Anyone must be able to stop this robotic mower with one slap on a large key. Datum: lawn under the axle, y to the tail, z up, mm.

- Panel opening: x ±36, y -28.5 to 30.5; the surface round it reaches z 186 beside the key and 184.7 behind it.
- The lid has two open saddles, 5.2 wide, from x ±35.5 to ±39, for a hinge axis at y -21, z 170.
- Washers of 12 mm, centred at x ±45.5, hold the key down: underside at z 172.65 at y -21, and at z 172 at y 18.
- A spring, 9 outside with 0.8 wire, stands at (0, 6) on z 163 and gives 4 N at 24 long.
- Stops in the lid, x ±32.4 to ±35.6 and y 14 to 26, end the travel at 6°.
- A 6 x 3 magnet signals through the lid; its rear face, the south pole, belongs at y 33, z 174.3.
- Slap: 150 N. Sun and rain. 30,000 a year.

Visibility comes first: the key is moulded in red ASA, which holds its colour outdoors, and rises up to 12 mm above the panel. It is 70 mm wide and nearly fills the opening.

It is a hollow cap with 2.5 mm walls. Two 5 mm trunnions drop into the saddles from above, so the hinge needs no pin. Two tabs, 2 mm thick, rise against the rear washers and set the upper position. A post inside centres the spring, with its seat at z 187.

At the end of travel the side walls land on the lid's stops. Over 2 × 2.5 × 12 = 60 mm² a slap of 150 N straight above them gives 2.5 MPa; one nearer the hinge is shared with the trunnions. A cradle behind the rear wall holds the magnet, which is glued in from above. Trunnions, tabs and lower edge share one level, so the mould parts there without slides. The top has a shallow sunken field, up to 1.1 mm deep. The inside does not follow it, so the top thins from 2.5 mm to 1.4 mm at the field's rear edge.

The part in build123d (millimetres):

```python
"""Stop key."""

import math
from functools import cache
from build123d import *

SKIN = 2.5  # wall thickness
DRAFT, LEAST_DRAFT = math.tan(math.radians(1)), math.tan(math.radians(0.6))
SMALL_FILLET = 1.2
KEY_HALF, KEY_ROUND = 35, 1.8
KEY_SIDE = [(-27.5, 170, 0), (-27, 182.5, 2), (-6, 194, 12), (26.5, 197, 3), (29, 170, 0)]  # y, z, radius
KEY_FIELD, KEY_FIELD_Z, KEY_FIELD_SLOPE = (-30, 30, -12, 22.5, 4), 194.2, 0.06  # sunken field in its top, which runs out at the front
KEY_Z = KEY_SIDE[0][1]
KEY_PIVOT_Y = -21
KEY_PIN = 5
KEY_TAB_Y, KEY_TAB_T, KEY_SCREW_X = 18, 2, 45.5  # tabs that the spring presses under two washers
KEY_SPRING = (6, 9, 0.8, 187)  # y, outside diameter, wire, upper seat
KEY_MAGNET = (33, 174.3)  # y of its south face, which looks aft, and z of its axis
MAGNET = (6, 3)


def whole(half):
    """A symmetric outline from its left half."""
    return list(half) + [(-p[0], *p[1:]) for p in half[::-1] if p[0]]


def outline(corners, inset=0.0, z=0.0):
    """A closed line through corners (x, y, radius), moved inward by inset. Radii that would run into each other shrink."""
    p, n = [Vector(c[0], c[1], z) for c in corners], len(corners)
    turn = math.copysign(1, sum(a.X * b.Y - b.X * a.Y for a, b in zip(p, p[1:] + p[:1])))
    sides = [p[(i + 1) % n] - p[i] for i in range(n)]
    ways = [(sides[i - 1].normalized(), sides[i].normalized()) for i in range(n)]
    angles = [math.atan2(a.cross(b).Z, a.dot(b)) for a, b in ways]
    runs = [sum(c[2:]) * math.tan(abs(angle) / 2) for c, angle in zip(corners, angles)]
    fits = [min(1, (sides[i].length - 0.6) / (runs[i] + runs[(i + 1) % n] + 1e-9)) for i in range(n)]
    bends = []
    for i, ((a, b), angle) in enumerate(zip(ways, angles)):
        at = p[i] + Vector(-a.Y - b.Y, a.X + b.X) * (turn * inset / (1 + a.dot(b)))
        r = max(corners[i][2] * min(fits[i - 1], fits[i]) - inset * turn * math.copysign(1, angle), 0.3) if runs[i] else 0
        run = r * math.tan(abs(angle) / 2)
        bends.append((at - a * run, at + (b - a).normalized() * (r / math.cos(angle / 2) - r), at + b * run) if r else (at,))
    edges = []
    for bend, following in zip(bends, bends[1:] + bends[:1]):
        if len(bend) > 1:
            edges.append(Edge.make_three_point_arc(*bend))
        edges.append(Edge.make_line(bend[-1], following[0]))
    return Wire(edges)


def prism(corners, *levels, plane=Plane.XY):
    """A drafted solid: the outline at each level (height, inset)."""
    if len(levels) == 2 and levels[0][1] == levels[1][1]:
        solid = Solid.extrude(Face(outline(corners, levels[0][1], levels[0][0])), (0, 0, levels[1][0] - levels[0][0]))
    else:
        solid = Solid.make_loft([outline(corners, inset, z) for z, inset in levels], ruled=True)
    return solid.moved(plane.location)


def drafted(corners, z0, z1, inset=0.0, plane=Plane.XY, draft=DRAFT):
    """The outline at z0, narrowing toward z1."""
    return prism(corners, (z0, inset), (z1, inset + abs(z1 - z0) * draft), plane=plane)


def oblong(x0, x1, y0, y1, r=0):
    return [(x0, y0, r), (x1, y0, r), (x1, y1, r), (x0, y1, r)]


def block(x0, x1, y0, y1, z0, z1):
    return Solid.make_box(abs(x1 - x0), abs(y1 - y0), abs(z1 - z0), Plane((min(x0, x1), min(y0, y1), min(z0, z1))))


def peg(x, y, z0, z1, d, draft=0.0):
    """A round boss or hole, d across at z0 and growing toward z1 by its draft."""
    plane = Plane((x, y, z0), z_dir=(0, 0, z1 - z0))
    return Solid.make_cone(d / 2, d / 2 + abs(z1 - z0) * draft, abs(z1 - z0), plane) if draft else Solid.make_cylinder(d / 2, abs(z1 - z0), plane)


def pair(solid):
    return [solid, solid.mirror(Plane.YZ)]


ACROSS = Plane.YZ  # outlines in y and z, swept along x
AHEAD = Plane.XZ  # outlines in x and z, swept toward the nose


@cache
def key_form(inset):
    side = prism([(y, z - 9 * (r == 0), r) for y, z, r in KEY_SIDE], (-50, inset), (50, inset), plane=ACROSS)
    form = side & prism(whole([(KEY_HALF + 0.5, 155), (KEY_HALF - 0.8, 205)]), (-50, inset), (50, inset), plane=AHEAD)
    rims = [edge for edge in form.edges() if abs(edge.center().X) > KEY_HALF / 2 and edge.center().Z > KEY_Z]
    return form.fillet(max(KEY_ROUND - inset, SMALL_FILLET), rims)


@cache
def make_stop_key():
    """Red stop key, hinged at its front edge."""
    with BuildPart() as key:
        add(key_form(0))
        split(bisect_by=Plane.XY.offset(KEY_Z))
        add(key_form(SKIN), mode=Mode.SUBTRACT)
        add(prism(oblong(*KEY_FIELD), (0, 0.6), (2, -0.6), plane=Plane((0, 0, KEY_FIELD_Z), x_dir=(1, 0, 0), z_dir=(0, -KEY_FIELD_SLOPE, 1))), mode=Mode.SUBTRACT)
        add(pair(peg(0, 0, KEY_HALF - 2, KEY_SCREW_X - 3.5, KEY_PIN).moved(ACROSS.location).translate((0, KEY_PIVOT_Y, KEY_Z))))  # trunnions
        add(pair(block(KEY_HALF - 1, KEY_SCREW_X - 3.5, KEY_TAB_Y - 5, KEY_TAB_Y + 5, KEY_Z, KEY_Z + KEY_TAB_T)))
        y, outside, wire, seat = KEY_SPRING
        add([peg(0, y, seat, 193.5, outside + 1, DRAFT), peg(0, y, seat - 4, seat, outside - 2 * wire - 0.6, DRAFT)])
        add(peg(0, y, seat - 4, 192.5, 4, -DRAFT), mode=Mode.SUBTRACT)
        y, z = KEY_MAGNET
        half = MAGNET[0] / 2 + 0.05
        add(drafted(oblong(-half - 1.6, half + 1.6, KEY_SIDE[-1][0] - 1.5, y), KEY_Z, z + 2, draft=LEAST_DRAFT))  # cradle for the magnet
        add([peg(0, z, -y, MAGNET[1] - y, 2 * half).moved(AHEAD.location), drafted(oblong(-half, half, y - MAGNET[1], y + 1), z, z + 2.5, draft=-LEAST_DRAFT)], mode=Mode.SUBTRACT)
    return key.part


result = make_stop_key()
```
